Design the outermost insulation of a ring transformer. Wound, the ring has a bore of 65, is 208 across and 97 high, with corners of R14 inside and R8 outside. Angles run anticlockwise from the right, seen from the front; depths run rearward from the ring's mid-plane.

On the rim, at 37.5, 52.5, 120, 183.75 and 243.75 degrees, leads 7.6 across are brazed to the winding. The bare joints are 5.6 wide, stand 6 high and lie at depths of 19.6 to 35.6; the leads run forward. At 45 degrees a crimped sleeve, 12 wide and 5 high, lies at 13.6 to 25.6. The winding's two bare ends run forward to it from a depth of 35.1, and stand 1 out of its front. All this metal must be covered.

A 6 mm² lead leaves the rim at 235 degrees, on the mid-plane, and a sensor's leads leave the front face at 160 degrees, radius 84.

A steel cover slides past at radius 115. Keep an eye of 60 or more for air. Up to 155 °C; 3,000 a year.

Heat and the odd shape both favour tape. Glass cloth, half-lapped by a ring taping head, follows the ring and takes up varnish. It builds up 0.5 on the rim, so the ring becomes 209 across. In the bore the same turns crowd together and build up 0.5 x 208 / 65 = 1.6, which leaves an eye of 61.8, still over 60. The ring becomes 98 high near the rim and 99 near the eye. The program draws 0.5 throughout.

Over each brazed joint the tape forms a hood with 8.4 of room inside. It starts 8 in front of the joint, so it also covers the lead's own insulation and leaves no bare metal at the mouth. The hood over the crimped sleeve is 13 wide inside. The hoods reach a radius of 112.9, 2 clear of the passing cover. They are closed at the rear, and those over the brazed joints are open to the front, where the leads come out. The crimped sleeve has no lead there, and its hood ends 2 in front of it, and 1 in front of the bare winding ends. An open mouth of 13 by 8.4 would leave this live metal uncovered, so a wall of the same tape closes it. The wall is 0.5 thick, like the one at the rear, and lies within the hood's length, which leaves 0.5 to the bare ends.

The tape is parted in two more places: an opening of 6 on the rim for the single lead, and another of 6 on the front face for the sensor.

CAD program (build123d, mm):

```python
"""Outer tape. The ring's axis is z, which points out of the front; z = 0 is the mid-plane, so depths run toward -z."""

from build123d import *

SHEET = 1.5
BEND_R = 1.5  # inside radius
BACK_Y = 67.5  # inside face of the case's back, behind the ring
CORE = (50, 95, 70, 0, 0)
CORE_BOARD = 0.8  # insulation all round the core
INSULATED_CORE = (CORE[0] - CORE_BOARD, CORE[1] + CORE_BOARD, CORE[2] + 2 * CORE_BOARD, 0, 0)
COMMON = (41.5, 100.5, 85, 7, 5)  # each winding is the room that its turns fill
SERIES = (32.5, 104, 97, 14, 8)
FILM = 0.5  # glass cloth tape, lapped all round the core's insulation and each winding; all insulation is of class F
CORE_TAPE, INTERLAYER, TAPE = [(inner - FILM, outer + FILM, height + 2 * FILM, inner_r + FILM, outer_r + FILM)
                               for inner, outer, height, inner_r, outer_r in (INSULATED_CORE, COMMON, SERIES)]
LEAD_OUT = 6  # the turns part round a winding's sleeved start, and round the thermistor's leads
COMMON_TURNS, COMMON_WIRE, COMMON_STRANDS = 169, 2.12, 2
SERIES_STRIP = (5.6, 2.5)
TAPS = {169: (5, 63), 210: (6, 63), 226: (1, 73), 243: (2, 68), 261: (4, 63)}  # turns from neutral: switch, counted from the left, and amps
SERIES_START, SERIES_PITCH = 37.5, 3.75  # degrees
TAP_ANGLES = {turns: (SERIES_START - SERIES_PITCH * (turns - COMMON_TURNS)) % 360 for turns in TAPS}
TAP_Y = 32
LAP_L = 16
HOOD_W, HOOD_LIP = 8.4, 8  # the outer tape covers each joint, and so much of its lead's insulation
SPLICE_ANGLE, SPLICE_L, SPLICE_WALL, SPLICE_HOOD_W = SERIES_START + 2 * SERIES_PITCH, 12, 1, 13
SPLICE_AT, FINISH_W = TAPE[1] + SPLICE_WALL + SERIES_STRIP[1] / 2, COMMON_STRANDS * COMMON_WIRE
WINDING_START, THERMISTOR_ANGLE = 235, 160  # seen from the front, anticlockwise from the right
THERMISTOR_AT = 84
PAD_SQUEEZED = 3.6
DISH_T = 2.5
TOROID_Y = BACK_Y - DISH_T - PAD_SQUEEZED - TAPE[2] / 2
ON_FLOOR = (Align.CENTER, Align.CENTER, Align.MIN)


def shifted(points, by):
    """The line through the points, moved to its left."""
    ways = [(Vector(b) - Vector(a)).normalized() for a, b in zip(points, points[1:])]
    lefts = [Vector(-w.Y, w.X) for w in (ways[0], *ways, ways[-1])]
    moved = [Vector(p) + (a + b) * (by / (1 + a.dot(b))) for p, a, b in zip(points, lefts, lefts[1:])]
    return [(p.X, p.Y) for p in moved]


def folded(points, thickness=SHEET, radii=None, plane=Plane.XY):
    """Section of a folded sheet: one face runs through the points, the metal lies to its left; radii are inside."""
    other = shifted(points, thickness)
    with BuildSketch(plane) as section:
        Polygon(*points, *reversed(other), align=None)
        for k, radius in enumerate(radii or [BEND_R] * (len(points) - 2), 1):
            turns_left = (Vector(points[k]) - Vector(points[k - 1])).cross(Vector(points[k + 1]) - Vector(points[k])).Z > 0
            for corner, outside in ((points[k], turns_left), (other[k], not turns_left)):
                fillet(section.vertices().sort_by_distance((*corner, 0))[0], radius + thickness * outside)
    return section.sketch


def ring_section(inner, outer, height, inner_r, outer_r):
    """Section of a ring about z."""
    with BuildSketch(Plane.XZ) as section:
        with Locations(((inner + outer) / 2, 0)):
            Rectangle(outer - inner, height)
        if inner_r:
            fillet(section.vertices().group_by(Axis.X)[0], inner_r)
            fillet(section.vertices().group_by(Axis.X)[-1], outer_r)
    return section.sketch


def wound_layer(outside, inside=None, start=WINDING_START, opening=LEAD_OUT):
    with BuildPart() as layer:
        revolve(ring_section(*outside), Axis.Z)
        if inside:
            revolve(ring_section(*inside), Axis.Z, mode=Mode.SUBTRACT)
            with PolarLocations(outside[1], 1, start), Locations(Plane.YZ):
                Hole(opening / 2, outside[1] - inside[1] + 1)
    return layer.part


def at_thermistor(level):
    return Rotation(0, 0, THERMISTOR_ANGLE) * Location((THERMISTOR_AT, 0, level))


def splice_tail(root, width, aside):
    """A winding's bared end, which rises from that radius and runs forward through the splice."""
    over, middle = SPLICE_AT + SERIES_STRIP[1] / 2, TOROID_Y - TAP_Y
    line = [(root, middle - LAP_L + FILM), (over, middle - LAP_L + FILM), (over, middle + SPLICE_L / 2 + SPLICE_WALL)]
    across = Plane(Rotation(0, 0, SPLICE_ANGLE) * Plane.XZ.offset(aside).location)
    with BuildPart() as tail:
        extrude(folded(line, SERIES_STRIP[1], [SERIES_STRIP[1]], across), amount=width / 2, both=True)
    return tail.part


def common_finish():
    return splice_tail(COMMON[1] - FILM, FINISH_W, -SERIES_STRIP[0] / 2)


def outer_layer(outside, inside):
    """A layer that is wound over the thermistor, and parted round the common winding's finish."""
    turns, finish = wound_layer(outside, inside), common_finish()
    with BuildPart() as layer:
        add(turns)
        add(finish, mode=Mode.SUBTRACT)
        with Locations(at_thermistor(0)):
            Cylinder(LEAD_OUT / 2, outside[2], align=ON_FLOOR, mode=Mode.SUBTRACT)
    return layer.part


def rim_ridges(widths, high, front, length):
    """Round-topped ridges on the strip, their widths given by angle; they end so far in front of the taps' joints."""
    with BuildPart() as ridges:
        with BuildSketch(Plane.XY.offset(TOROID_Y - TAP_Y + front)):
            for angle, wide in widths.items():
                with PolarLocations(SERIES[1], 1, angle):
                    SlotOverall(2 * high, wide)
            Circle(SERIES[1], mode=Mode.SUBTRACT)
        extrude(amount=-length)
    return ridges.part


wrap, widths = outer_layer(TAPE, SERIES), dict.fromkeys(TAP_ANGLES.values(), HOOD_W) | {SPLICE_ANGLE: SPLICE_HOOD_W}
hoods, rooms = (rim_ridges({angle: wide + 2 * wall for angle, wide in widths.items()}, HOOD_W + wall, HOOD_LIP, HOOD_LIP + LAP_L + wall) for wall in (FILM, 0))
splice_wall = rim_ridges({SPLICE_ANGLE: SPLICE_HOOD_W}, HOOD_W, HOOD_LIP, FILM)  # shuts the splice's hood in front, where no lead comes out
with BuildPart() as tape:
    add([wrap, hoods])
    add(rooms, mode=Mode.SUBTRACT)
    add(splice_wall)

result = tape.part
```
